- Pushes 96 disposable tips off the nozzles of a pipetting head.
- Datum: centre of the nozzle grid, 12 x 8 at 9 mm pitch.
- Nozzles: up to 5.45 mm thick where the plate slides on them.
- Tips: collar 7 mm, seated 7 mm deep; at rest their tops are 1 mm below the plate. Each takes up to 9.3 N to push off.
- Four rods push the plate down by 7 mm: 4 mm thick, at x = ±36, y = ±18. Each has an M2.5 thread in its end and two flats, 3.4 mm apart and 2 mm long.
- The pump can spare 400 N for stripping.
- The plate must come off from below, without a grip on the rods.
- Nozzle plate above: 108 x 72 mm.
- Wiped with 70 % ethanol.
- 150 a year.

All 96 tips at once would need 890 N, and two lots of 48 still 446 N. The pump spares 400 N, so the tips come off in three lots. The underside is stepped: the outer 36 tips meet the full plate, the next 36 a pocket 0.5 mm deep, the inner 24 one of 1 mm. The peak is then 36 x 9.3 = 335 N, if each lot lets go before the next is met, which is to be tested. The inner tips are still pushed 5 mm.

The holes are 5.9 mm. They clear the nozzle by 0.225 mm all round and leave a 0.55 mm ledge on the tip's collar. Only 3.1 mm of metal stands between holes, and 0.56 mm between them and the countersinks' rims, so I mill the plate from stainless, 5 mm thick, which also needs no coating where nozzles rub. The inner 24 tips bend it most: 2.5 N m across a row of eight holes, or about 40 MPa, where stainless yields at about 200 MPa.

On top, four slots 3.5 mm wide and 1 mm deep take the lower half of the rods' flats. The rods can't turn, so the countersunk screws undo from below.

The model, in FreeCAD:

```python
"""Stripper."""

import FreeCAD as App
import Part
from FreeCAD import Vector


def grid(xs, ys):
    return [(x, y) for y in ys for x in xs]


def row(count, pitch, middle=0):
    return [middle + (k - (count - 1) / 2) * pitch for k in range(count)]


CLEAR = {2.5: 2.9, 3: 3.4, 4: 4.5, 5: 5.5}
COUNTERSINK = {2.5: 5.7, 3: 6.8, 5: 11.3}
PITCH = 9
CHANNELS = grid(row(12, PITCH), row(8, PITCH))
STACK = (108, 72)
STACK_T = 5
STRIPPER_STEPS = {0.5: (10, 6), 1: (6, 4)}  # depth: columns and rows; the tips come off in three lots
ROD_KEY = 1
ROD_SLOT = (6, 3.5)
RODS = grid(row(2, 8 * PITCH), row(2, 4 * PITCH))


def slab(xs, ys, zs, r=0):
    """A box between two x, two y and two heights, with its upright edges rounded."""
    box = Part.makeBox(xs[1] - xs[0], ys[1] - ys[0], zs[1] - zs[0], Vector(xs[0], ys[0], zs[0]))
    if not r:
        return box
    upright = [e for e in box.Edges if e.BoundBox.ZLength > (zs[1] - zs[0]) / 2]
    return box.makeFillet(r, upright)


def about(size, middle=0):
    return row(2, size, middle)


def slot(length, width, height):
    """An upright slot, centred on the origin, with its overall length along x."""
    r = width / 2
    a = length / 2 - r
    outline = Part.Wire([
        Part.LineSegment(Vector(-a, -r, 0), Vector(a, -r, 0)).toShape(),
        Part.Arc(Vector(a, -r, 0), Vector(a + r, 0, 0), Vector(a, r, 0)).toShape(),
        Part.LineSegment(Vector(a, r, 0), Vector(-a, r, 0)).toShape(),
        Part.Arc(Vector(-a, r, 0), Vector(-a - r, 0, 0), Vector(-a, -r, 0)).toShape(),
    ])
    return Part.Face(outline).extrude(Vector(0, 0, height))


plate = slab(about(STACK[0]), about(STACK[1]), (0, STACK_T))
for depth, (columns, rows) in STRIPPER_STEPS.items():
    plate = plate.cut(slab(about(columns * PITCH), about(rows * PITCH), (0, depth), 5.5))

channels = [Part.makeCylinder(5.9 / 2, STACK_T, Vector(x, y, 0)) for x, y in CHANNELS]
plate = plate.cut(Part.makeCompound(channels))

z = min(STRIPPER_STEPS)
sink = COUNTERSINK[2.5] / 2
key = slot(*ROD_SLOT, ROD_KEY)
for x, y in RODS:
    plate = plate.cut(Part.makeCylinder(CLEAR[2.5] / 2, STACK_T - z, Vector(x, y, z)))
    plate = plate.cut(Part.makeCone(sink, 0, sink, Vector(x, y, z)))  # 90 degrees
    plate = plate.cut(key.translated(Vector(x, y, STACK_T - ROD_KEY)))

result = plate.removeSplitter()
Part.show(result)
```
